Three AA cells lie in a toy's battery bay, two below and one nested above; at the rear wall this piece joins one lower cell's minus end to the upper cell's plus cap. Take the point midway between the lower cells' axes as zero. The lower cell meets it through a coil spring, 3.6 mm outside and 2.8 mm inside, centred 9.15 mm to the side; the upper cell's axis is 12.6 mm up, and a spring at its other end presses it toward this wall. The plastic wall has a slot 0.45 mm deep: the lower part is 8.7 mm high, from -3.45 to 5.25 mm, and ends 12.25 mm out; the upper part is 9.3 mm wide and ends 16.25 mm up. Lips 1.35 mm off the wall keep a reversed cell away from the plus contact. Another contact, up to 5.3 mm high, begins 0.1 mm beyond the middle and must not be touched. Current reaches 1.4 A in a stall. Production is 200,000 a year.

Coil springs press both cells, so this piece needn't flex and can be a flat stamping. Nickel-plated mild steel, 0.3 mm thick, is cheap and solders well. Its narrowest neck is 3.1 × 0.3 mm, which costs only about a millivolt at 1.4 A.

A lower pad of 10.7 × 8.6 mm and an upper pad of 9.2 × 7.2 mm fill their slots, joined by that neck on one side. The lower pad starts 1.5 mm from the middle, which leaves 1.6 mm to the other contact. One small barb on each long edge makes it 8.8 mm high there, so it bites into the 8.7 mm slot and stays put.

Two dimples are pressed 0.4 mm out of the strip. One, 2.6 mm across its top, meets the plus cap. It stands 0.7 mm off the wall, out of reach of a reversed cell behind the lips. The other tapers from 2.6 to 1.8 mm and centres the spring for soldering.

The part in CadQuery (millimetres):

```python
"""Rear bridge contact."""

import math
import cadquery as cq

CELL_PITCH = 14.6
CELL_Y = 31
STRIP, LOWER_PAD, UPPER_PAD = 0.3, (1.5, 12.2, -3.4, 5.2), (4.6, 3.6)  # pads of the contacts: across and up from the lower cells; half sizes
PAD_BARB = (1.2, 0.1)  # length and height; one on each edge of a lower pad bites into its slot
DIMPLE_D, SPRING_SEAT_D, DIMPLE_HIGH = 2.6, 1.8, 0.4  # one meets a cell's plus cap between the lips, which keep a reversed cell off it; the other centres a spring
SPRING_Z = 9.15  # the lower springs stand so far out on their cells' minus faces that the upper cell passes between them
TOP_CELL_Y = CELL_Y + round(CELL_PITCH * math.sqrt(3) / 2, 1)


def post(at, d, z0, z1):
    """Round, d across at z1, and wider at 45 degrees toward z0."""
    high = z1 - z0
    return cq.Workplane(obj=cq.Solid.makeCone(d / 2 + high, d / 2, high, cq.Vector(*at, z0), cq.Vector(0, 0, 1)))


UPPER = (0, TOP_CELL_Y - CELL_Y)
REAR_BRIDGE = [((SPRING_Z, 0), SPRING_SEAT_D), (UPPER, DIMPLE_D)]


def barbed_end():
    """The outer end of a lower pad, which goes into its slot first."""
    (_, x1, y0, y1), (long, high) = LOWER_PAD, PAD_BARB
    edge = [(x1 - long - 1.2, 0, 0), (x1 - long - 1, high, 0), (x1 - 1, 0, 0), (x1, 0, 0.6)]
    return [(x, y0 - out, r) for x, out, r in edge] + [(x, y1 + out, r) for x, out, r in edge[::-1]]


def bridge_outline():
    (x0, _, y0, y1), (half, tall), rise = LOWER_PAD, UPPER_PAD, UPPER[1]
    return [(x0, y0, 0.4), *barbed_end(), (half, y1, 0.4), (half, rise + tall, 0.4), (-half, rise + tall, 1), (-half, rise - tall, 1), (x0, rise - tall, 0.4)]


def bridge_plate():
    corners = bridge_outline()
    plate = cq.Workplane("XY").polyline([(x, y) for x, y, _ in corners]).close().extrude(STRIP)
    for radius in (0.4, 0.6, 1):
        spots = [cq.Vector(x, y, STRIP / 2) for x, y, r in corners if r == radius]
        plate = plate.edges("|Z").filter(lambda e: any((e.Center() - p).Length < 0.01 for p in spots)).fillet(radius)
    return plate


contact = bridge_plate()
for at, d in REAR_BRIDGE:
    contact = contact.union(post(at, d, STRIP, STRIP + DIMPLE_HIGH))
for at, d in REAR_BRIDGE:
    contact = contact.cut(post(at, d, 0, DIMPLE_HIGH))

result = contact
```
